- Two of these grip a brake wheel in a robot's wrist joint, so that it slips before the gear is overloaded. Slip torque for the pair: 0.28 Nm, within a tenth.
- The washers turn with the shaft; only the wheel may slip.
- Shaft: 14.9 mm diameter, with a flat 6.8 mm from the axis.
- Wheel: hardened steel, 1.5 thick, bore 15.2, hub 22 mm across. Its thin arms start there and must stay free to flex.
- Between the shaft's shoulder and a circlip are 5.45 mm, shared by both washers, the wheel, a disc spring 0.65 high when fitted, and a shim of 0.15 to 0.5.
- The shoulder is 16 mm across; the spring presses near the washer's rim.
- No relubrication. Slips only in emergency stops.
- 15,000 a year.

Steady slip without service calls for a face that brings its own lubricant, so I use oil-filled sintered bronze, with a friction of 0.11 to 0.17 on steel. Pressing and sintering also forms the D-shaped hole at no extra cost, and 15,000 a year pays for the die.

The washer is 22 mm across, the same as the wheel's hub, so the arms stay free. With a mean friction radius of 9.3 mm and a friction of 0.14, the spring must press with 0.28 / (2 × 0.14 × 0.0093) = 108 N. Spread over 199 mm², that is about 0.5 MPa.

The thickness follows from the stack: 5.45 less 1.5, 0.65 and a middling 0.3 shim leaves 3.0 mm, so 1.5 each. The shim then trims the spread in friction.

The hole is 15.1 mm, with its flat at 6.9. That slides over the shaft with little play and keeps the washer from turning on it.

The part in build123d (millimetres):

```python
"""Small friction washer."""

from types import SimpleNamespace as Sizes
from build123d import *

LARGE = Sizes(
    r=58, port_r=57, port=67.5, mouth=-63.5, mate=-70.5, rim=40, rim_slope=20, blend=8,
    crown=66, crown_edge=10, post_r=50, post_angles=(45, 135, 225, 315), cap_post=18, rib_angles=(77, 90, 103, 257, 270, 283), reliefs=(),
    seat=-22, gear_r=55, gear_length=34, race_r=46, spline_r=42.5, spline_width=10, cup_r=31,  # size 25 gear
    screw=4, gear_holes=(51, 12), spline_holes=(38.5, 16), gear_screw=30, spline_screw=20,
    rear=(30, 42, 7), front=(25, 37, 7), seal=(30, 40, 4), preload=1.5, lip_seal=(100, 112, 4),
    shaft_bore=20, cam_seat=28, rotor_seat=28, brake_seat=26, hub_seat=25, key_angle=210, axle=(16, 18), bush=22,
    brake_flat=12.2, disc_spring=Sizes(thickness=0.7, free=1.7, fitted=1.3), shim=37, clip=Sizes(thickness=1.2, groove=24.9, width=3.1),
    floor=-18, stator_r=38, rotor_r=22, stack=19, end_turns=4.5, deck=12, window=(18, -8, 30),
    star_r=42.5, washer_r=18.5, pin_r=45, pin_angle=180, bridge_x=45, ear_r=42, ear_angles=(90, 155, 205, 270), web_angles=(172, 175, 185, 188),
    disc_r=25, leg_r=49, head_angle=90, magnet_r=15, board_r=54, board_notch=43, plate_gap=30.5, tie_y=15.5,
    grommet={"J2": (0, -3.4, 3.2), "J8": (-4.4, -1, 2.8), "J4": (0, 3.4, 1.6)},  # x, y and bore of the hole for each socket's wires
    trunk={"J1": (7, -23, 0), "J2": (34, -9, 180)},  # x, y and angle of the Nano-Fit sockets
)
SMALL = Sizes(
    r=38, port_r=37.7, port=41.2, mouth=-53, mate=-58.5, rim=24, rim_slope=23, blend=4,
    crown=52, crown_edge=9, post_r=30, post_angles=(60, 180, 300), cap_post=15, rib_angles=(),
    reliefs=((180, 3, 39), (146, 17, 32)),  # the rib and the panel on the cap's skirt: angle, width, top
    seat=-25, gear_r=35, gear_length=23.5, race_r=28.5, spline_r=25, spline_width=6, cup_r=17.8,  # size 14 gear
    screw=3, gear_holes=(32, 8), spline_holes=(22, 8), gear_screw=22, spline_screw=16,
    rear=(17, 26, 5), front=(15, 24, 5), seal=(17, 25, 3), preload=1.2, lip_seal=(62, 72, 3),
    shaft_bore=11, cam_seat=16.5, rotor_seat=16, brake_seat=15, hub_seat=14, key_angle=185, axle=(8, 10), bush=12,
    brake_flat=6.8, disc_spring=Sizes(thickness=0.4, free=0.9, fitted=0.65), shim=21, clip=Sizes(thickness=1, groove=14.3, width=2.2),
    floor=-21.5, stator_r=22, rotor_r=12.5, stack=10, end_turns=4, deck=-1, window=(15, -7, 20),
    star_r=26, washer_r=11, pin_r=28.5, pin_angle=228, bridge_x=28.5, ear_r=27, ear_angles=(120,), web_angles=(218, 238, 333),
    disc_r=16, leg_r=31, head_angle=120, magnet_r=11, board_r=34, board_notch=26, plate_gap=21.5, tie_y=12.2,
    grommet={"J2": (0, -1.7, 2.2), "J4": (0, 1.7, 1.4)}, trunk={},
)
for s in (LARGE, SMALL):
    s.spline = s.seat - s.gear_length  # the gear's output face
    s.race = s.spline + s.spline_width  # the face that the gear screws bear on
    s.rear_z = s.seat - 2 - s.rear[2]
    s.front_z = s.spline - 0.5 - s.front[2]
    s.seal_z = s.seat - 0.5
    s.stack_z = s.deck - 1 - s.end_turns - s.stack
    s.web = s.mate + (1 if s is LARGE else -1.2)  # the output flange's outer face round the cable axle
    s.lip_z = s.mouth + (1.5 if s is LARGE else 0.3) + s.lip_seal[2]  # the shoulder of the output seal
    s.spline_seat = s.web + s.screw + 0.5
WASHER = 1.5
UP = (Align.CENTER, Align.CENTER, Align.MIN)
CUT = Mode.SUBTRACT
LARGE.leads = Sizes(motor=("AWG18", 9.2), phases="WVU", pitch=1.8, length=62, flat_length=27, motor_lane=48.5, motor_arch=(45, 4, 3), window_z=8, lane=(50, 5), brake=(2, 12),
                    arches={"J1": (34, 41, -24, 5), "J2": (26, 6, -6, 9), "J3": (45, 40, 24, 19), "J4": (50, 6, 13, 20), "J8": (47, -2, 10, 19)})
SMALL.leads = Sizes(motor=("AWG24", 1.3), phases="UVW", pitch=1.1, length=70, flat_length=20, motor_lane=31, motor_arch=(25, 0, 16), window_z=3, lane=(31, 4.5), brake=(-2.5, 10.5),
                    arches={"J1": (30, 25, -18, 14), "J2": (34, 4, -8, 17), "J3": (29, 25, 18, 13), "J4": (31, 1.5, 8, 15)})
s = SMALL

with BuildPart() as part:
    Cylinder(s.washer_r, WASHER, align=UP)
    with BuildSketch():
        Circle(s.brake_seat / 2 + 0.05)
        split(bisect_by=Plane.YZ.offset(s.brake_flat + 0.1), keep=Keep.BOTTOM)
    extrude(amount=WASHER, mode=CUT)

result = part.part
```
